Two angular contact bearings, 50 x 80 x 16, sit back to back 6 apart on the tilt shaft of a precision turntable, with their preload ground into the rings. This part keeps the inner rings apart on a 50 journal, while a nut clamps them with 7.5 kN; the inner rings' shoulders are 61 across. Around it sits an outer spacer of 72 bore and the same length. The bearings are packed into their housing first, and that is pushed over the shaft afterwards, horizontally, so the part must not drop out of line before then. We build 30 a year.

Length is what matters: any difference from the outer spacer changes the preload. It is turned from C45 steel tube, then ground side by side with its partner to one length within 0.002.

The ends are 60 across, so they bear on the inner rings alone, and the bore is 50.1 for an easy fit on the journal. With chamfers, about 720 mm² carries the 7.5 kN, or 10 MPa. Over 6 mm that shortens the part by only 0.3 µm.

A plain sleeve of 60 would fall 6 inside the outer spacer and block the shaft. A rib of 71 round the middle limits the drop to 0.5, and the bore's 0.5 chamfer helps the shaft in. The rib stops 1 short of both ends, so it can't touch the outer rings when the shaft turns.

The model, in build123d:

```python
"""Tilt inner spacer."""

from build123d import *

POD_END = 284
EASY = 0.1  # play of an easy fit: a dowel's in the other piece, a spacer's, a retainer's
LEAD = 0.5  # lead-in chamfer
ROOM = 21  # deck to lid
STACK_END = -10
SMALL_BEARING = (50, 80, 16)  # 7010 and 6010
SMALL_NUT = (50, 1.5, 70, 61, 11)  # KM10: thread, pitch, outside, face, width
TILT_STACK = 34
SMALL_NUT_SEAT = STACK_END - TILT_STACK - 1 - SMALL_NUT[4]
SMALL_SHOULDER = 60
SMALL_LIP = 74
RETAINER_SPIGOT = 2
LID_T = 3
POD_DECK = POD_END - LID_T - ROOM
NECK_START = 164 - POD_DECK
TILT_BEARING = NECK_START + RETAINER_SPIGOT
TILT_SPACING = SMALL_NUT_SEAT - TILT_BEARING - 2 * SMALL_BEARING[2]
SPACER_RIB = SMALL_LIP - 3  # centres the tilt's inner spacer in the outer one until the trunnion is in


def sleeve(bore, outside, long):
    return [(outside, 0, 0.3), (outside, long, 0.3)], [(bore, 0, LEAD), (bore, long, LEAD)]


TILT_INNER_SPACER = ([(SMALL_SHOULDER, 0, 0.3), (SMALL_SHOULDER, 1), (SPACER_RIB, 1, 0.3), (SPACER_RIB, TILT_SPACING - 1, 0.3), (SMALL_SHOULDER, TILT_SPACING - 1),
                      (SMALL_SHOULDER, TILT_SPACING, 0.3)], sleeve(SMALL_BEARING[0] + EASY, SMALL_SHOULDER, TILT_SPACING)[1])


def section(outside, inside):
    with BuildSketch(Plane.XZ) as half:
        rows = outside + inside[::-1]
        Polygon(*[(row[0] / 2, row[1]) for row in rows], align=None)
        for d, z, edge in (row for row in rows if len(row) > 2):
            corner = half.vertices().sort_by_distance((d / 2, z, 0))[0]
            chamfer(corner, edge) if edge > 0 else fillet(corner, -edge)
    return half.sketch


rows = TILT_INNER_SPACER

with BuildPart() as piece:
    revolve(section(*rows), Axis.Z)

result = piece.part
```
